Two square arms, 16 x 16 mm, slide out to either side of a loudspeaker stand's head to suit the cabinet's width. Each runs in its own guide, and 40,000 guides are needed a year. From the pole's axis, an arm's inner end travels from 0 to 50 mm on the far side, and its outer end carries 75 N up to 130 mm out. An M6 locking screw comes up from below at 39 mm and presses the arm upward; loaded, it pushes with 250 N or more. A nylon strip, 0.6 mm thick, lies under the arm, with a hollow peg of 9.8 mm diameter round the screw. The two guides lie side by side on a steel plate, 100 x 41 mm, and are fixed to it permanently.

I use stock square tube in mild steel, 20 x 1.5 mm, sawn to 100 mm. Centred on the pole, it covers the arm's inner end at full retraction and still holds 50 mm of the arm when that is fully out. Two of them take 40 mm of the 41 mm plate, which leaves an edge for the welds.

The bore is 17 mm. Under a 16 mm arm with its 0.6 mm strip that leaves 0.4 mm in height, twice the 0.2 mm or so by which raw tube bores scatter. Powder coat would eat into this, so the bore is masked. So would the tube's weld seam, whose bead can stand 0.5 mm proud inside and would jam the arm from the floor or the roof. The hole is therefore drilled with the seam in a side wall, where the arm has 1 mm of play, and the tube is ordered with an inner bead of 0.5 mm at most.

The only machining is a 10 mm hole through the floor, 39 mm from the middle. The screw passes through it, and it locates the strip's peg with 0.1 mm all round. The roof stays whole, because the screw clamps the arm against it.

CAD program (OpenSCAD, mm):

```openscad
// Sleeve.

$fn = 96;

SLEEVE = 20;
SLEEVE_WALL = 1.5;
SLEEVE_L = 100;
SLEEVE_R = 3;
KNOB_X = 39;
SLEEVE_HOLE = 10;

module rounded_square(size, radius) {
    offset(r = radius)
        offset(delta = -radius)
            square(size, center = true);
}

module make_square_tube(size, wall, radius, start, length) {
    bore_size = size - 2 * wall;
    translate([start, 0, 0])
        rotate([90, 0, 90])
            linear_extrude(height = length)
                difference() {
                    rounded_square(size, radius);
                    rounded_square(bore_size, radius - wall);
                }
}

module knob_hole() {
    translate([KNOB_X, 0, -SLEEVE])
        cylinder(h = SLEEVE, d = SLEEVE_HOLE);
}

module sleeve() {
    difference() {
        make_square_tube(SLEEVE, SLEEVE_WALL, SLEEVE_R, -SLEEVE_L / 2, SLEEVE_L);
        knob_hole();
    }
}

sleeve();
```
